The foot of a floor-standing robot arm carries its turning joint and takes in the cables. Measure from the floor and the turning axis: x ahead, y left, z up, in mm.

- Pedestal: four M16 on a 190 square.
- Reducer: face at z 188, Ø80 spigot, eight M10 threads on Ø120 from 22.5°, Ø8 pin at x 60, Ø6 grease outlet at y 60.
- Rear, x −164: connector plate 138 × 152 centred at z 89, six M5 at y ±62, level with its centre and 68 above and below.
- Right, y −122: hatch 104 × 132 centred at z 77, M6 at 90 × 118. Behind it, y −102: circuit board, M3 at 54 × 86.
- Underneath: Ø205 plate, six M5 on Ø192.
- Inside: the cables rise through the reducer's hollow middle. M6 for their clip at y 78, z 68, facing the hatch; M5 earth screw, put in from below, at x −60.
- Stop pin: Ø24, circling at radius 120, z 195 to 245. Catch it 170.9° either side of ahead, with 10 kN steady and about 40 kN in a blow.
- Pointer: two M4 at x −152, y ±6, z 225.

Loads: 1,500 N m tilting, 1,200 N m turning. Splashes. 300 a year.

The loads pass from a Ø120 screw circle to a 190 mm square, so a hollow cone is the direct path. It tapers from Ø219 to Ø192, with 20 mm walls and a 22 mm roof under the reducer. At 300 a year a cored sand casting suits it. Ductile iron is chosen because the stop post must take a blow without cracking.

The post is a blade about 14 mm wide where the pin meets it, which sets the 170.9°. Behind the blade it widens to 70 mm, and the corner between is hollowed to the pin's radius.

Only four 45 mm pads touch the pedestal. The rest of the foot stands 10 mm clear, so there is little to mill and water can run out beneath. Flat boxes cast on the back and right side carry the connector plate and hatch. Two inner ledges hold the board. The reducer's screws go up from inside, through spot-faced holes. Machined seats stay bare and the rest is painted.

The model, in FreeCAD:

```python
"""Base."""

import math

import FreeCAD as App
import Part
from FreeCAD import Vector

DRAFT = 1.5  # on cast faces
STOCK = 3  # on cast faces that are machined
LEAD = 0.6  # lead-in chamfer of seats and spigots
PITCH = {2: 0.4, 3: 0.5, 4: 0.7, 5: 0.8, 6: 1, 8: 1.25, 10: 1.5, 12: 1.75, 16: 2}  # ISO coarse threads
CLEAR = {2: 2.4, 3: 3.4, 4: 4.5, 5: 5.5, 6: 6.6, 8: 9, 10: 11, 16: 18}
DRILL_POINT = 140
BASE_CLIP = (35, 15, 27, 6)
X, Y, Z = Vector(1, 0, 0), Vector(0, 1, 0), Vector(0, 0, 1)


def facing(normal, x=0.0, y=0.0, z=0.0):
    """The plane through (x, y, z) that looks along normal. Its own x is X, or Y where it looks along X."""
    across = Y if abs(normal.x) > 0.9 else X
    return App.Placement(Vector(x, y, z), App.Rotation(across, normal.cross(across), normal, "ZXY"))


def shifted(plane, x=0.0, y=0.0, z=0.0):
    """The plane moved along its own axes."""
    return plane * App.Placement(Vector(x, y, z), App.Rotation())


def polar(radius, angle):
    return radius * math.cos(math.radians(angle)), radius * math.sin(math.radians(angle))


def ring(pcd, count, start=0.0):
    return [polar(pcd / 2, start + 360 * k / count) for k in range(count)]


def corners(width, height, x=0.0, y=0.0):
    return [(x + i * width / 2, y + j * height / 2) for i, j in ((-1, -1), (1, -1), (1, 1), (-1, 1))]


class Holes:
    """Holes that go into a face. kind: drill, tap, ream, or seat (a bored fit with its lead-in)."""

    def __init__(self, face, spots, d, depth, kind="drill", through=False, sink=(), fine=0):
        self.face = face
        self.spots = spots
        self.d = d
        self.depth = depth
        self.kind = kind
        self.through = through
        self.sink = sink  # counterbore: diameter, depth
        self.fine = fine  # pitch of a fine thread

    @property
    def pitch(self):
        return self.fine or PITCH[self.d]

    @property
    def core(self):
        """The drill that goes first."""
        return round(self.d - self.pitch, 2) if self.kind == "tap" else self.d - 0.2 if self.kind == "ream" else self.d

    @property
    def drilled(self):
        """The depth of that drill's full diameter."""
        return self.depth + (0 if self.through else 2.5 * self.pitch if self.kind == "tap" else 1 if self.kind == "ream" else 0)


class Flat:
    """A machined face: all that stands above it within width x length is taken off, to the given height."""

    def __init__(self, face, width, length, height=STOCK + 3, radius=0):
        self.face = face
        self.width = width
        self.length = length
        self.height = height
        self.radius = radius  # corners of a pocket; 0 where the cutter runs out


def seat(face, d, depth):
    return Holes(face, [(0, 0)], d, depth, "seat")


def grease_port(face, passage):
    """An M10 x 1 thread for the plug, and the drilled passage behind it."""
    return Holes(face, [(0, 0)], 10, 10, "tap", fine=1), Holes(face, [(0, 0)], 6, passage)


def spin(profile):
    """The solid of revolution about z, from (diameter, z) corners."""
    points = [Vector(d / 2, 0, z) for d, z in profile]
    return Part.Face(Part.makePolygon(points + points[:1])).revolve(Vector(), Z, 360)


def machine(body, *features):
    """Cuts flats, seats and holes into the body."""
    for f in features:
        if isinstance(f, Flat):
            body = body.cut(prism(f.face, slab(f.width, f.length, f.radius), f.height))
            continue
        over = STOCK if f.sink else 0
        if f.kind == "seat":
            mouth = [(f.d + 2 * LEAD, 0), (f.d, -LEAD)]
        elif f.sink:
            mouth = [(f.sink[0], over), (f.sink[0], -f.sink[1]), (f.d, -f.sink[1])]
        else:
            mouth = [(f.d, 0)]
        floor = [(f.d, -f.depth)]
        if f.through or f.kind == "seat":
            floor += [(0, -f.depth)]
        else:
            if f.kind != "drill":
                floor += [(f.core, -f.depth), (f.core, -f.drilled)]
            floor += [(0, -f.drilled - f.core / 2 / math.tan(math.radians(DRILL_POINT / 2)))]
        tool = spin([(0, over), *mouth, *floor])
        body = body.cut([tool.transformed(shifted(f.face, u, v).toMatrix()) for u, v in f.spots])
    return body


def slab(width, length, radius=0.0, x=0.0, y=0.0):
    """The corners of a rectangle, round if a radius is given."""
    return [(*p, radius) if radius else p for p in corners(width, length, x, y)]


def figure(points, inset=0.0, z=0.0):
    """An outline from corners (x, y) or (x, y, radius), given anticlockwise. Round corners can be drawn in by inset."""
    spots = [Vector(p[0], p[1], z) for p in points]
    count = len(points)
    bends = []
    for k, p in enumerate(points):
        before = (spots[k] - spots[k - 1]).normalize()
        after = (spots[(k + 1) % count] - spots[k]).normalize()
        n1, n2 = before.cross(Z), after.cross(Z)
        radius = math.copysign(p[2], before.cross(after).z) if len(p) > 2 else 0
        centre = spots[k] - (n1 + n2) * (radius / (1 + n1.dot(n2)))
        bends.append([centre + n * (radius - inset) for n in (n1, (n1 + n2).normalize(), n2)])
    edges = []
    for k, p in enumerate(points):
        if len(p) > 2:
            edges.append(Part.Arc(*bends[k]).toShape())
        edges.append(Part.makeLine(bends[k][2], bends[(k + 1) % count][0]))
    return Part.Wire(edges)


def prism(plane, points, height):
    """A straight pad on the plane."""
    return Part.Face(figure(points)).extrude(Vector(0, 0, height)).transformed(plane.toMatrix())


def cone(plane, d, height, radius=0.0, draft=DRAFT):
    """A drafted round boss on the plane, its top edge rounded."""
    top = d / 2 - height * math.tan(math.radians(draft))
    section = figure([(0, 0), (d / 2, 0), (top, height, radius) if radius else (top, height), (0, height)])
    section = section.rotated(Vector(), X, 90)
    return Part.Face(section).revolve(Vector(), Z, 360).transformed(plane.toMatrix())


def block(plane, points, height, radius=0.0, draft=DRAFT):
    """A drafted pad on the plane, its far edges rounded."""
    inset = height * math.tan(math.radians(draft))
    pad = Part.makeLoft([figure(points), figure(points, inset, height)], True, True)
    if radius:
        pad = pad.makeFillet(radius, [e for e in pad.Edges if all(abs(v.Z - height) < 0.01 for v in e.Vertexes)])
    return pad.transformed(plane.toMatrix())


BASE_TOP, BASE_D, BASE_TOP_D, BASE_WALL = 188, 219, 192, 20
BASE_ROOF = 22
FOOT, FOOT_R, FOOT_LOW, FOOT_TOP = 242, 22, 10, 28
ANCHORS, PAD, PAD_R = 190, 46, 16
BOX_BACK, BOX_W, BOX_TOP = -164, 144, 168
BOX_MID = (FOOT_LOW + BOX_TOP) / 2
BOX_OPEN = (108, 124)
HATCH_Y, HATCH_W, HATCH_H, HATCH_MID = -122, 104, 132, 77
HATCH_OPEN, LEDGE_Y, LEDGE_OPEN = (76, 100), -102, 72  # the battery board sits on two ledges
POST_TOP, POST_FRONT, POST_STEP, POST_BACK = 225, -108, -140, -159
POST_W, POST_BACK_W, POST_ROOT, POST_CRADLE = 15, 70, -129.5, 12  # a blade on a wide back, hollowed to the stop pin's radius
J1_PILOT, J1_CARRIER_PCD = 80, 120
BOARD_HOLES = (54, 86)
BASE_SOLE = Flat(facing(-Z), FOOT, FOOT)
BASE_DECK = Flat(facing(Z, z=BASE_TOP), BASE_TOP_D + 4, BASE_TOP_D + 4, radius=BASE_TOP_D / 2 + 1.9)
BASE_POST = Flat(facing(Z, (POST_FRONT + POST_BACK) / 2, 0, POST_TOP), 56, POST_BACK_W + 4)
BASE_REAR = Flat(facing(-X, BOX_BACK, 0, BOX_MID), BOX_W + 4, BOX_TOP - FOOT_LOW + 4, 8)
BASE_SIDE = Flat(facing(-Y, 0, HATCH_Y, HATCH_MID), HATCH_W + 16, HATCH_H + 10, 8)
BASE_LEDGES = Flat(facing(-Y, 0, LEDGE_Y, HATCH_MID), HATCH_OPEN[0] - 4, HATCH_OPEN[1] - 4, radius=6.5)
BASE_ANCHORS = Holes(facing(Z, z=FOOT_TOP), corners(ANCHORS, ANCHORS), CLEAR[16], FOOT_TOP, through=True, sink=(32, 2))
BASE_DOWELS = Holes(facing(Z, z=FOOT_TOP), corners(130, 220), 8, FOOT_TOP - FOOT_LOW, "ream", True)  # they hold the casting on the mill
BASE_PILOT = seat(BASE_DECK.face, J1_PILOT, BASE_ROOF)
BASE_BOLTS = Holes(facing(-Z, z=BASE_TOP - BASE_ROOF), ring(J1_CARRIER_PCD, 8, 22.5), CLEAR[10], BASE_ROOF, through=True, sink=(18, 2))
BASE_PIN = Holes(BASE_DECK.face, [(J1_CARRIER_PCD / 2, 0)], 8, 10.5, "ream")
BASE_FLOOR = Holes(facing(-Z, z=FOOT_LOW), [(0, 0)], 206, 3, through=True)  # the floor plate lies in this
BASE_FLOOR_TAPS = Holes(shifted(BASE_FLOOR.face, z=-BASE_FLOOR.depth), ring(192, 6), 5, 10, "tap")
BASE_EARTH = Holes(BASE_BOLTS.face, [(-J1_CARRIER_PCD / 2, 0)], 5, 11, "tap")
BASE_REAR_TAPS = Holes(BASE_REAR.face, [(u, v) for u in (-62, 62) for v in (-68, 0, 68)], 5, 11, "tap")
BASE_HATCH_TAPS = Holes(BASE_SIDE.face, corners(90, 118), 6, 12, "tap")
BASE_BOARD_TAPS = Holes(BASE_LEDGES.face, corners(*BOARD_HOLES), 3, 6, "tap")
BASE_POST_TAPS = Holes(facing(Z, -152, 0, POST_TOP), [(0, -6), (0, 6)], 4, 9, "tap")
DRAIN_Y, DRAIN_Z, DRAIN_RING = 60, BASE_TOP - BASE_ROOF / 2, (10, 2)  # J1's old grease leaves under the reducer, through the roof
BASE_DRAIN = Holes(BASE_DECK.face, [(0, DRAIN_Y)], 6, BASE_TOP - DRAIN_Z + 3, sink=(DRAIN_RING[0] + 2 * DRAIN_RING[1], 0.8 * DRAIN_RING[1]))
BASE_OUTLET = grease_port(facing(Y, 0, BASE_TOP_D / 2 + 1.5, DRAIN_Z), BASE_TOP_D / 2 + 1.5 - DRAIN_Y)
BASE_CLIP_TAP = Holes(facing(-Y, 0, 78, 68), [(0, 0)], BASE_CLIP[3], 12, "tap")  # inside, opposite the hatch


def base_skin():
    sole = facing(Z, z=FOOT_LOW)
    skin = block(sole, slab(FOOT, FOOT, FOOT_R), FOOT_TOP - FOOT_LOW, 4)
    tall = BASE_TOP - FOOT_LOW
    skin = skin.fuse(cone(sole, BASE_D, tall + STOCK, 7, math.degrees(math.atan((BASE_D - BASE_TOP_D) / 2 / tall)))).removeSplitter()
    skin = skin.makeFillet(5, [e for e in skin.Edges if isinstance(e.Curve, Part.Circle)
                               and abs(e.CenterOfMass.z - FOOT_TOP) < 0.01 and e.Curve.Radius > FOOT / 4])
    back = BOX_BACK - STOCK - 2.5
    skin = skin.fuse(block(sole, slab(-back, BOX_W, 6, back / 2), BOX_TOP - FOOT_LOW, 5, draft=1.1))
    out = HATCH_Y - STOCK - 2
    skin = skin.fuse(block(sole, slab(HATCH_W + 8, -out, 5, 0, out / 2), HATCH_MID + HATCH_H / 2 + 3 - FOOT_LOW, 3, draft=1.1))
    roof, high = facing(Z, z=BOX_TOP - 1), POST_TOP + STOCK - BOX_TOP + 1
    flank = [(POST_FRONT, POST_W / 2, 3), (POST_ROOT, POST_W / 2, POST_CRADLE), (POST_STEP, POST_BACK_W / 2, 3), (POST_BACK - 1, POST_BACK_W / 2, 3)]
    skin = skin.fuse(block(roof, flank + [(x, -y, r) for x, y, r in flank[::-1]], high, draft=1.1))  # the J1 stop meets this at 170.9 degrees, either way
    for x, y in corners(ANCHORS, ANCHORS):
        skin = skin.fuse(block(facing(-Z, x, y, FOOT_LOW), slab(PAD, PAD, PAD_R), FOOT_LOW + STOCK, draft=3))
    return skin.removeSplitter()


def base_room():
    """What the core leaves hollow."""
    tall = BASE_TOP - BASE_ROOF - FOOT_LOW
    room = cone(facing(Z, z=FOOT_LOW), BASE_D - 2 * BASE_WALL, tall, 6, math.degrees(math.atan((BASE_D - BASE_TOP_D) / 2 / (BASE_TOP - FOOT_LOW))))
    room = room.fuse(Part.makeCylinder(J1_PILOT / 2 - STOCK, BASE_ROOF + STOCK, Vector(0, 0, FOOT_LOW + tall)))
    room = room.fuse(prism(shifted(BASE_REAR.face, z=8), slab(*BOX_OPEN, 10), -130))
    room = room.fuse(prism(shifted(BASE_SIDE.face, z=8), slab(*HATCH_OPEN, 8), HATCH_Y - LEDGE_Y - 8 + 2))
    room = room.fuse(prism(BASE_SIDE.face, slab(HATCH_OPEN[0] - 6, LEDGE_OPEN, 8), -60))
    room = room.cut(block(shifted(BASE_CLIP_TAP.face, z=-14), slab(28, 54, 4, 0, -12), 14, 2, draft=5))
    return room.removeSplitter()


base = base_skin().cut(base_room())
base = machine(base, BASE_SOLE, BASE_DECK, BASE_POST, BASE_REAR, BASE_SIDE, BASE_LEDGES)
base = machine(base, BASE_PILOT, BASE_ANCHORS, BASE_DOWELS, BASE_BOLTS, BASE_PIN, BASE_EARTH, BASE_FLOOR, BASE_FLOOR_TAPS)
base = machine(base, BASE_REAR_TAPS, BASE_HATCH_TAPS, BASE_BOARD_TAPS, BASE_POST_TAPS, BASE_DRAIN, *BASE_OUTLET, BASE_CLIP_TAP)

result = base.removeSplitter()
Part.show(result)
```
